- Clamps an aluminium end cap to the barrel of an air cylinder and, in the same spot, gives the customer's mount an M6 thread.
- Datum: the cap's outer face. The cap's hole is 10.6 mm wide down to 22.5 mm, then 6.6 mm wide down to 30.5 mm, where the barrel starts with an M6 thread 18 mm deep.
- The mount's screw must find thread to at least 16 mm below the face. Nothing may stand above the face.
- Tightened to 6 Nm with a 6 mm hexagon key from outside.
- Air load: 201 N on each at 10 bar, about 230 N while the end cushion works.
- Indoor machines with damp air.
- 16,000 a year.

At 16,000 a year this long-headed screw is cold headed with its socket, then thread rolled, drilled and tapped, hardened to 8.8 and zinc plated.

The 10 mm head is 22 mm long, so it ends 0.5 mm below the cap's face. The 22 mm shank passes 8 mm of cap and reaches 14 mm into the barrel. At 6 Nm the clamp force is about 6 / (0.2 × 0.006) = 5,000 N, or 249 MPa on the thread's 20.1 mm², well inside grade 8.8 and far above the air load.

The key's socket is 6.1 mm across flats, just wide enough for an M6 screw to pass. Below its 4 mm depth the inner thread runs on to 17 mm, which is 17.5 mm under the cap's face. The wall round that thread is 2 mm.

CAD program (CadQuery, mm):

```python
"""Sleeve screw. The head stands on z = 0 and the shank points to -z."""

from math import radians, tan
import cadquery as cq

EDGE = 0.5  # usual chamfer
SMALL_EDGE = 0.3
DRILL_POINT = 140
M6 = 6
M6_CORE = 5
HEAD_D, HEAD_LENGTH, SHANK_LENGTH = 10, 22, 22
HEAD_R = 0.25  # under the head
HEAD_SOCKET, HEAD_KEY_DEPTH = 6.1, 4  # for a 6 mm key
MOUNT_THREAD_DEPTH, MOUNT_CORE_DEPTH = 17, 19


def point_of(d):
    """Height of a drill's point."""
    return d / 2 / tan(radians(DRILL_POINT / 2))


def blind_thread(face, way, thread_depth, core_depth):
    """Countersunk, blind M6 hole that runs from z = face the given way."""
    steps = [(0, 0), (M6 + 2 * SMALL_EDGE, 0), (M6, SMALL_EDGE), (M6, thread_depth), (M6_CORE, thread_depth),
             (M6_CORE, core_depth), (0, core_depth + point_of(M6_CORE))]
    points = [(d / 2, face + way * depth) for d, depth in steps]
    return cq.Workplane("XZ").polyline(points).close().revolve(360, (0, 0, 0), (0, 1, 0))


shank = cq.Workplane("XY").circle(M6 / 2).extrude(-SHANK_LENGTH).faces("<Z").edges().chamfer(EDGE)
socket = (
    cq.Workplane("XY", origin=(0, 0, HEAD_LENGTH))
    .polygon(6, HEAD_SOCKET, circumscribed=True)
    .extrude(-HEAD_KEY_DEPTH)
    .rotate((0, 0, 0), (0, 0, 1), 30)
)

reach = M6 / 2 + 1  # takes in the shank's edge, not the head's
screw = (
    cq.Workplane("XY")
    .circle(HEAD_D / 2)
    .extrude(HEAD_LENGTH)
    .edges("%CIRCLE")
    .chamfer(SMALL_EDGE)
    .union(shank)
    .edges(cq.selectors.BoxSelector((-reach, -reach, -0.1), (reach, reach, 0.1), boundingbox=True))
    .fillet(HEAD_R)
    .cut(blind_thread(HEAD_LENGTH, -1, MOUNT_THREAD_DEPTH, MOUNT_CORE_DEPTH))
    .cut(socket)
)

result = screw
```
